A toy robot's pelvis needs a front cover in a second colour, one that stays on when a toy test pulls at it with 90 N. The pelvis is a convex ABS shell, 82 mm wide and 29 mm deep from its side seam at the datum's height, shrinking to about 51 by 23 mm at 30 mm lower. Above the datum it widens to about 89 mm at 13 mm higher, then draws in to a waist; on the centre line it is about 31 mm deep at 30 mm higher. The datum is a 5.8 mm socket on the centre line; its floor lies 7.3 mm under the surface, is 1.8 mm thick and has a 2.8 mm hole that can be reached from inside. Two 3.1 mm holes pass through the shell 23 mm to either side of the socket and 3.5 mm higher. The toy lives indoors and gets dropped; 100,000 covers are needed a year.

The socket's hole can be reached from inside, so the cover carries its own screw boss and shows no screw. The boss is 5.5 mm across with a 2.1 mm pilot, and stands on the socket's floor. A 2.6 × 8 mm tapping screw has 6.2 mm of thread in it: 90 N / (π × 2.6 × 6.2) = 1.8 MPa, little for ABS. That is for a pull at the middle. On the screw alone, the cover fails when the test grips a side wing: 90 N near its end, 17 mm out from where the wing is 16 mm wide and 1.55 mm thick, gives 90 × 17 / (16 × 1.55² / 6) = 240 MPa, and ABS yields at about 40. Both wings are therefore glued to the pelvis over their whole underside. A two-part acrylic adhesive fills the 0.15 mm gap there, where a solvent cement would shrink as it dries. If only the last 2 mm of a wing, about 11 mm wide, carry the pull, the joint bears 90 / (2 × 11) = 4.1 MPa, and such an adhesive holds about 10 on ABS. Peel at the edge also depends on how well the glue is spread, so the first glued covers are to be pulled at a wing's end with 90 N. The glue goes on before the screw, which holds the cover while it sets. Two 2.9 mm pegs in the side holes stop the cover from turning.

It is injection moulded, about 84 mm wide and 61 mm tall. The skin is 1.55 mm thick and clears the pelvis by 0.15 mm, so high spots in the shell do not lift its boss off the socket's floor. A hollow ridge runs down the middle, about 12 mm proud at its highest, with a roof 2.2 mm thick. It gives the boss its length without a thick lump. The borders have 2° of draft, and raised tabs and discs decorate the wings.

CAD program (FreeCAD, mm):

```python
"""Belt plate: x across, y up, z forward from the pelvis's side seam.
The datum, the socket on the centre line, is at x = 0, y = 190; its floor is at z = 21.5."""

import math
import FreeCAD as App
import Part
from FreeCAD import Vector

DRAFT, SHUT = 1, 2  # on walls and bosses; on the borders of panels and trims
SUNK = 1.5  # how far a hull reaches below its parting
GAP = 0.15  # under a trim; adhesive fills it under the wings
TRIM = 1.7  # how far a trim stands above its shell
PIN_DRAFT = 0.6  # on pegs and core pins
PEG_D = 3
BIG = (2.6, 8)
TORSO = ((148, -20, 20, 16, 3), (160, -24, 24, 21.5, 3), (175, -31, 31, 25.5, 2.8), (190, -39.5, 39.5, 27.5, 2.4), (203, -43, 43, 28, 2.3), (215, -37.5, 37.5, 28.5, 2.2),
         (228, -43.5, 43.5, 32, 2.2), (240, -54, 54, 35, 2.2), (254, -62.5, 62.5, 38.5, 2.3), (270, -66.5, 66.5, 41.5, 2.4), (280, -66, 66, 40.5, 2.4),
         (289, -64, 64, 34.5, 2.5))
CHEST_DOME = 16.5
PLATE = 1.3
BELT = [(8, 220.5, 1.5), (17, 199, 1), (42, 204, 2), (42, 192.5, 2), (21, 183.5, 2), (13, 162, 2), (7, 159.5, 1.5)]
GROIN = [(8, 220.5, 1.5), (17.3, 196.5, 2), (11.5, 162.5, 2), (7, 159.5, 1.5)]
GROIN_RIDGE = ((154, 26), (196.5, 41.5), (226, 35))
BELT_TAB = [(24.5, 188, 1.5), (39.5, 194.5, 1.5), (39.5, 201, 1.5), (27, 198.5, 1.5)]
BELT_PEGS = [(s * 23, 193.5) for s in (1, -1)]
BELT_SCREW = (0, 190, 21.5)


def sin(angle):
    return math.sin(math.radians(angle))


def cos(angle):
    return math.cos(math.radians(angle))


def tan(angle):
    return math.tan(math.radians(angle))


def flipped(points):
    return [(-p[0], *p[1:]) for p in reversed(points)]


def symmetric(points):
    """A whole outline from its half at +x."""
    return [*points, *flipped([p for p in points if p[0]])]


def outline(points, z=0, inset=0):
    """A closed wire through corners (x, y, radius), drawn in by inset. One corner alone is a circle."""
    if len(points) == 1:
        x, y, r = points[0]
        return Part.Wire([Part.Circle(Vector(x, y, z), Vector(0, 0, 1), r - inset).toShape()])
    if sum(a[0] * b[1] - a[1] * b[0] for a, b in zip(points, [*points[1:], points[0]])) < 0:
        points = points[::-1]
    spots, bends = [Vector(p[0], p[1], z) for p in points], []
    for k, corner in enumerate(points):
        here = spots[k]
        come = (here - spots[k - 1]).normalize()
        go = (spots[(k + 1) % len(spots)] - here).normalize()
        turn = math.atan2(come.cross(go).z, come.dot(go))
        inward = Vector(-come.y - go.y, come.x + go.x, 0).normalize()
        here = here + inward * (inset / math.cos(turn / 2))
        r = max(corner[2] - math.copysign(1, turn) * inset, 0.15)
        reach = r * math.tan(abs(turn) / 2)
        bends.append([here - come * reach, here + inward * math.copysign(r / math.cos(turn / 2) - r, turn), here + go * reach])
    edges = []
    for bend, after in zip(bends, [*bends[1:], bends[0]]):
        edges.append(Part.Arc(*bend).toShape())
        edges.append(Part.makeLine(bend[-1], after[0]))
    return Part.Wire(edges)


def fence(points, at, top=60, inset=0):
    """The drafted border of a raised panel or of a trim, true to its outline at height at."""
    return Part.makeLoft([outline(points, z, inset + (z - at) * tan(SHUT)) for z in (-4, top)], True, True)


def spline(points, first, last):
    """A cubic spline through points at the parameters 0, 1, 2 and so on; first and last are its end derivatives."""
    n = len(points) - 1
    ratios, parts = [0.0], [first]
    for k in range(1, n):
        ratio = 1 / (4 - ratios[-1])
        parts.append(((points[k + 1] - points[k - 1]) * 3 - parts[-1]) * ratio)
        ratios.append(ratio)
    slopes = [last]
    for k in range(n - 1, -1, -1):
        slopes = [parts[k] - slopes[0] * ratios[k], *slopes]
    poles = [points[0], points[0] + first * (1 / 3)]
    for k in range(1, n):
        poles.append(points[k] * 2 - points[k + 1] + (slopes[k] * 2 + slopes[k + 1]) * (1 / 3))
    poles += [points[n] - last * (1 / 3), points[n]]
    curve = Part.BSplineCurve()
    curve.buildFromPolesMultsKnots(poles, [4] + [1] * (n - 1) + [4], [float(k) for k in range(n + 1)], False, 3)
    return curve.toShape()


def section(t, a, b, h, n, lean, sunk):
    """A superellipse across a hull at t: from a to b at the parting and h high. n: 2 an ellipse, 4 nearly square."""
    mid, half = (a + b) / 2, (b - a) / 2
    lean = min(lean * h, 0.3 * half)
    turns = [k * math.pi / 200 for k in range(201)]
    rise = [math.sin(v) ** (2 / n) if 0 < k < 200 else 0 for k, v in enumerate(turns)]
    fine = [(mid + (half - lean * r) * math.copysign(abs(math.cos(v)) ** (2 / n), math.cos(v)), h * r - sunk) for v, r in zip(turns, rise)]
    run = [0]
    for p, q in zip(fine, fine[1:]):
        run.append(run[-1] + math.dist(p, q))
    spots = [fine[0]]
    for k in range(1, 12):
        s = run[-1] * k / 12
        i = max(j for j, r in enumerate(run) if r <= s)
        f = (s - run[i]) / (run[i + 1] - run[i])
        spots.append([p + (q - p) * f for p, q in zip(fine[i], fine[i + 1])])
    spots.append(fine[-1])
    points = [Vector(u, t, z) for u, z in spots]
    ways = [Vector(-lean, 0, way * h).normalize() * (run[-1] / 12) for way in (1, -1)]
    return Part.Wire([spline(points, *ways), Part.makeLine(points[-1], points[0])])


def hull(rows, grow=0, end=0, count=20):
    """A smooth half body along y through rows (y, x0, x1, height, fullness), grown by grow. It reaches a little below the parting.
    end: the depth of a dome that closes that end and keeps its width."""
    rows = [(t, a, b, h + SUNK, n) for t, a, b, h, n in rows]
    t, a, b, h, n = rows[-1]
    for v in (25, 45, 62, 76, 87):
        mid, half = (a + b) / 2, (b - a) / 2 * (0.85 + 0.15 * cos(v))
        rows.append((t + end * sin(v), mid - half, mid + half, h * cos(v), n))
    steps = [math.hypot(q[0] - p[0], max(abs(v - u) for u, v in zip(p[1:4], q[1:4]))) for p, q in zip(rows, rows[1:])]
    rates = [[(v - u) / h for u, v in zip(p, q)] for p, q, h in zip(rows, rows[1:], steps)]
    slopes = [rates[0], *([2 * p * q / (p + q) if p * q > 0 else 0 for p, q in zip(u, v)] for u, v in zip(rates, rates[1:])), rates[-1]]

    def row(s):
        k = 0
        while k < len(steps) - 1 and s > steps[k]:
            s, k = s - steps[k], k + 1
        f, h = s / steps[k], steps[k]
        return [(1 + 2 * f) * (1 - f) ** 2 * u + f * (1 - f) ** 2 * h * p + f * f * (3 - 2 * f) * v + f * f * (f - 1) * h * q
                for u, v, p, q in zip(rows[k], rows[k + 1], slopes[k], slopes[k + 1])]

    wires, total = [], sum(steps)
    for i in range(count):
        s = total * (i / (count - 1) - 0.06 * sin(360 * i / (count - 1)))  # sections lie closer toward the ends
        (t, a, b, h, n), before, after = row(s), row(max(s - 2, 0)), row(min(s + 2, total))
        tilts = [math.atan2(way * (after[k] - before[k]), after[0] - before[0]) for k, way in ((1, -1), (2, 1), (3, 1))]
        t -= grow * math.sin(max(tilts, key=abs))
        a, b, h = [v + way * grow * math.cos(tilt) for v, way, tilt in zip((a, b, h), (-1, 1, 1), tilts)]
        wires.append(section(t, a, b, h + 0.02 * grow, n, tan(DRAFT), SUNK + 0.02 * grow))
    return Part.makeLoft(wires, True, False, False, 8)


def below(z=0):
    return Part.makeBox(800, 900, 90, Vector(-400, -400, z - 90))


def pair(solids):
    return [*solids, *[solid.mirror(Vector(0, 0, 0), Vector(1, 0, 0)) for solid in solids]]


def relief(surface, border):
    """Panels: what the border cuts out of a grown hull."""
    return surface.common(border).Solids


def disc(x, y, d):
    """A round outline for fences."""
    return [(x, y, d / 2)]


def height(solid, x, y):
    """Where a body's top lies over x, y."""
    line = Part.makeLine(Vector(x, y, -50), Vector(x, y, 100))
    return max(v.Z for v in solid.common(line).Vertexes)


def tube(x, y, d, hole, low, high=50):
    """A hollow boss that hangs from the wall down to low."""
    deep, foot = high - low, Vector(x, y, low)
    boss = Part.makeCone(d / 2, d / 2 + deep * tan(DRAFT), deep, foot)
    return boss.cut(Part.makeCone(hole / 2, hole / 2 - deep * tan(PIN_DRAFT), deep, foot))


def bosses(spots, screw=BIG):
    """Bosses with pilot holes of 0.8 d; spots are x, y and the level of the boss's end."""
    return [tube(x, y, round(2.1 * screw[0], 1), round(0.8 * screw[0], 1), z) for x, y, z in spots]


def pegs(surface, spots, deep=3):
    """Pegs under a trim, that pass through the wall of its shell."""
    solids = []
    for x, y in spots:
        top = height(surface, x, y)
        r = (PEG_D - 0.1) / 2
        solids.append(Part.makeCone(r - deep * tan(PIN_DRAFT), r + (55 - top) * tan(PIN_DRAFT), 55 - top + deep, Vector(x, y, top - deep)))
    return solids


def torso_hull(grow=0):
    return hull(TORSO, grow, CHEST_DOME, 28)


def groin_roof(drop=0):
    profile = symmetric([(5.2, 0), (5.6, -1.5), (26, -16.5), (26, -45)])
    return Part.makeLoft([Part.makePolygon([Vector(x, y, top - drop + z) for x, z in [*profile, profile[0]]]) for y, top in GROIN_RIDGE], True, True)


skin = relief(torso_hull(PLATE + TRIM), fence(symmetric(BELT), 25))[0]
skin = skin.fuse(relief(groin_roof(), fence(symmetric(GROIN), 25, inset=0.3)))
skin = skin.fuse(pair(relief(torso_hull(PLATE + TRIM + 0.9), fence(BELT_TAB, 20))))
skin = skin.fuse(pair(relief(torso_hull(PLATE + TRIM + 1.7), fence(disc(30.5, 194.7, 6.5), 25))))

room = torso_hull(PLATE + GAP)
room = room.fuse(relief(groin_roof(2.2), fence(symmetric(GROIN), 25, inset=1.9)))
room = room.fuse(below(11.5))
room = room.cut([*bosses([BELT_SCREW]), *pegs(torso_hull(PLATE), BELT_PEGS)])

result = skin.cut(room).removeSplitter()
Part.show(result)
```
